The left end of a router's gantry beam is open and needs closing, 150 times a year. The same part has to hold the carriage's end stop.

The beam is an aluminium section 115 mm deep and 204 mm high, from 104 mm below its centre line to 100 mm above. Measure depth from its front. M6 threads in its end are at 58 mm depth, 88 mm above and below centre, and at 105 mm depth, 90 mm above and below. Its front is open between them, so the plate has no backing there.

A rubber buffer on a spacer with an M6 male thread points into the beam at 33 mm depth, 34 mm below centre. If the axis runs away, the carriage pushes on it with 2500 N, outward. A 4 mm steel strip for the dust cover lies against the inside, with M4 threads at 8 mm depth, 60 mm above and below centre.

The stop's force tries to push the plate off the beam, so screws and bending decide it. Taken as a strip 115 mm wide between the screws at 88 mm above and below centre, 12 mm of 6061 sees 2500 x 54 x 122 / 176 = 94 N m, or about 34 N/mm². That is well within the alloy. The force acts 25 mm in front of the front screws, so the plate pries on the beam's rear edge. The lower front M6 screw then takes about 2500 N, or 125 N/mm², which is still light.

The plate is milled to the beam's own outline, 115 x 204 mm with 4 mm corners, so nothing stands proud. The 12 mm also gives the buffer's spacer a full thread, tapped straight through.

Four M6 heads sink 6.5 mm, just below the surface. Two M4 screws for the cover strip are sunk 4 mm, which leaves 8 mm of plate under their heads. Anodising finishes it.

The part in FreeCAD (millimetres):

```python
"""Idle end plate."""

import FreeCAD as App
import Part
from FreeCAD import Vector

LEFT = Vector(-1, 0, 0)


def both(half, about=0):
    return (about - half, about + half)


def spots(*axes):
    """Every point of a grid; each of x, y and z is one value or several."""
    xs, ys, zs = (a if isinstance(a, tuple) else (a,) for a in axes)
    return [Vector(x, y, z) for x in xs for y in ys for z in zs]


CLEARANCE = {3: 3.4, 4: 4.5, 5: 5.5, 6: 6.6, 8: 9, 10: 11}
COUNTERBORE = {4: 8, 5: 10, 6: 11, 8: 15, 10: 18}
BEAM_DEPTH = 115
BEAM_ABOVE = 100
BEAM_BELOW = 104
BEAM_EDGE = 4
RAIL_SEAT = 52
BEAM_LAND = 12
END_PLATE_T, END_PLATE_SINK = 12, 6.5
END_SCREWS = spots(0, RAIL_SEAT + BEAM_LAND / 2, both(88)) + spots(0, 105, both(90))
X_BUFFER_AT = Vector(0, 33, -34)
BELLOWS_DEPTH = 16
BELLOWS_SCREW_Z = 30


def holes(places, into, d, depth):
    return [Part.makeCylinder(d / 2, depth, place, into) for place in places]


def counterbored(places, into, size, depth, sink):
    return holes(places, into, COUNTERBORE[size], sink) + holes(places, into, CLEARANCE[size], depth)


def tapped(places, into, size, depth):
    return holes(places, into, size, depth)


def moved(places, by):
    return [place + by for place in places]


STRIP_SCREWS = spots(0, BELLOWS_DEPTH / 2, both(BELLOWS_SCREW_Z * 2))
out = LEFT

outside = out * END_PLATE_T
plate = Part.makeBox(END_PLATE_T, BEAM_DEPTH, BEAM_ABOVE + BEAM_BELOW, Vector(outside.x, 0, -BEAM_BELOW))
plate = plate.makeFillet(BEAM_EDGE, [e for e in plate.Edges if abs(e.Length - END_PLATE_T) < 1e-6])

cutters = counterbored(moved(END_SCREWS, outside), -out, 6, END_PLATE_T, END_PLATE_SINK)
cutters += counterbored(moved(STRIP_SCREWS, outside), -out, 4, END_PLATE_T, END_PLATE_T - 8)
cutters += tapped([X_BUFFER_AT], out, 6, END_PLATE_T)
for cutter in cutters:
    plate = plate.cut(cutter)

result = plate.removeSplitter()
Part.show(result)
```
